A dog kennel's back wall has two bays, each 520 mm wide and 800 mm high, framed by 20 mm deep tubes that hand welding may leave a millimetre out, and one panel must close each bay with a smooth face toward the dog. Urine running down it must pass the sill at the bay's foot on the room side; on the sill's inner face ledges begin 14 mm below its top, and near the kennel's middle a beam's end plate stands only 0.6 mm off that face, from 4 mm below the top downward. A dog leans on the panel with up to 200 N, it is washed daily with disinfectant, and the shop, which has no press for large panels, needs 4,000 a year.

The 0.6 mm behind the beam's plate fixes the thickness: DC01 sheet, 0.6 mm. Its foot runs on 10 mm below the bay and laps the sill's inner face like a tile, so urine drips off below the joint and the edge stays 4 mm above the ledges.

Flat sheet this thin needs stiff edges, so the sides and the top carry 12 mm flanges that reach into the bay and are welded to its tubes. They are folded to 86 degrees, not 90. Left slightly open, they spring against a frame that is up to a millimetre narrow. Over their tips the side flanges measure 520 mm, just the bay's width, so in a bay a millimetre wide each is pressed out 0.5 mm onto its tube before it is tacked. The flanges stop 3 mm short of the bay's corners, clear of the weld beads there. The foot is 3 mm short at each end too, so steel alone would leave the lower corners open, and urine that ran down the side joints would get onto the sill behind the foot. A wider foot wouldn't stop it, since the joints run down behind the foot. So after coating, both side joints and all four corners are filled with MS polymer sealant from the room side and smoothed off, about 1.6 m of joint on each panel.

Laser cutting and a press brake make it without a large tool, with one inner radius of 0.6 mm for all three folds. It is powder coated with the rear frame.

CAD program (FreeCAD, mm):

```python
"""Rear sheet. A pan: three flanges lie inside its bay, and its foot laps over the sill like a tile.

Drawn lying down: the origin is the bay's centre, y points up the wall, and the dog's side is z = 0.
"""

import FreeCAD as App
import Part
from FreeCAD import Vector
from math import cos, radians, sin

WIDTH = 1100
HEIGHT = 1050
TUBE = 20
SHEET = 0.6
INNER_W = WIDTH - 2 * TUBE
CEILING = HEIGHT - TUBE
SILL_TOP = 230
OPENING_H = CEILING - SILL_TOP
SHEET_LAP, BEAD_ROOM = 10, 3  # the open corners and the side joints are sealed after coating
FLANGE, FLANGE_ANGLE = 12, 86  # left open, so that it springs against a frame that is welded up to a millimetre narrow
BAY = ((INNER_W - TUBE) / 2, OPENING_H)  # the opening that a rear sheet fills
REAR_FLAT = [side / 2 - 2 * SHEET * sin(radians(FLANGE_ANGLE)) - FLANGE * cos(radians(FLANGE_ANGLE)) for side in BAY]
REAR_FOLD = (FLANGE_ANGLE, SHEET, FLANGE)


def folded(length, t, start, end, angle, radius, leg):
    """Sheet of one section: flat on z = 0 from start to end along x, then folded."""
    a = radians(angle)
    y = -length / 2

    def on_bend(r, turn):
        return Vector(end + r * sin(turn), y, t + radius - r * cos(turn))

    along_leg = Vector(leg * cos(a), 0, leg * sin(a))
    outer = [Vector(start, y, 0), Vector(end, y, 0), on_bend(radius + t, a)]
    inner = [Vector(start, y, t), Vector(end, y, t), on_bend(radius, a)]
    outer.append(outer[2] + along_leg)
    inner.append(inner[2] + along_leg)

    section = [
        Part.LineSegment(outer[0], outer[1]),
        Part.Arc(outer[1], on_bend(radius + t, a / 2), outer[2]),
        Part.LineSegment(outer[2], outer[3]),
        Part.LineSegment(outer[3], inner[3]),
        Part.LineSegment(inner[3], inner[2]),
        Part.Arc(inner[2], on_bend(radius, a / 2), inner[1]),
        Part.LineSegment(inner[1], inner[0]),
        Part.LineSegment(inner[0], outer[0]),
    ]
    wire = Part.Wire([curve.toShape() for curve in section])
    return Part.Face(wire).extrude(Vector(0, length, 0))


side = folded(BAY[1] - 2 * BEAD_ROOM, SHEET, 0, REAR_FLAT[0], *REAR_FOLD)
top = folded(BAY[0] - 2 * BEAD_ROOM, SHEET, -BAY[1] / 2 - SHEET_LAP, REAR_FLAT[1], *REAR_FOLD)
top.rotate(Vector(0, 0, 0), Vector(0, 0, 1), 90)

result = side.fuse(side.mirror(Vector(0, 0, 0), Vector(1, 0, 0))).fuse(top).removeSplitter()
Part.show(result)
```
